Four of these hold an electronics shelf above the floor of a robot's hull, over a unit that needs cooling air.

- The floor is a flat plate, 4.8 mm thick. An M6 × 16 screw comes up through it into each post.
- A rubber buffer stands on top of each post, with its base 160 mm above the floor. It is 15 mm high, and its M6 stud points down and is 18 mm long.
- The shelf weighs about 1.5 kg with its units and cables. Allow five times that sideways over bumps, about 18 N a post.
- Air from a fan must pass between the posts.
- The inside of the hull can be damp.
- Eight a year.

Both neighbours bring an M6 thread to the middle of an end face, so a plain round post does the job. I cut it from 16 mm bright bar of 6061-T6, faced to 160 mm and chamfered, with no turning along its length.

The diameter leaves 5 mm of metal round each thread and a broad foot that stands square. The side load of 18 N acts on top of the buffer, 175 mm up, and bends the foot with about 3.2 N m, only some 8 MPa on the tapped section. A round post is also slim enough to let the fan's air through.

The stud is 18 mm long, so the thread must be deeper, or the buffer would bottom out before it sits down. I tap 22 mm and drill 26 mm. Both ends are the same, although the floor screw uses only 11 mm, so the post fits either way up.

CAD program (OpenSCAD, mm):

```openscad
// Shelf post.

$fn = 96;

M = 6;
CORE = 5;  // tap drill
LEAD = 0.5;  // lead-in chamfers
SHELF_POST = 160;
SHELF_POST_D = 16;
SHELF_POST_TAP = 22;
eps = 0.01;

// Hole down from the origin.
module sink(d, depth) {
    translate([0, 0, -depth])
        cylinder(d = d, h = depth + eps);
}

module tap(depth, drilled) {
    sink(M, depth);
    sink(CORE, drilled);
}

// Solid rod with broken outer edges.
module rod(d, length) {
    rotate_extrude()
        polygon([
            [0, 0],
            [d / 2 - LEAD, 0],
            [d / 2, LEAD],
            [d / 2, length - LEAD],
            [d / 2 - LEAD, length],
            [0, length]
        ]);
}

module shelf_post_holes() {
    mirror([0, 0, 1]) children();
    translate([0, 0, SHELF_POST]) children();
}

difference() {
    rod(SHELF_POST_D, SHELF_POST);
    shelf_post_holes() tap(SHELF_POST_TAP, SHELF_POST_TAP + 4);
}
```
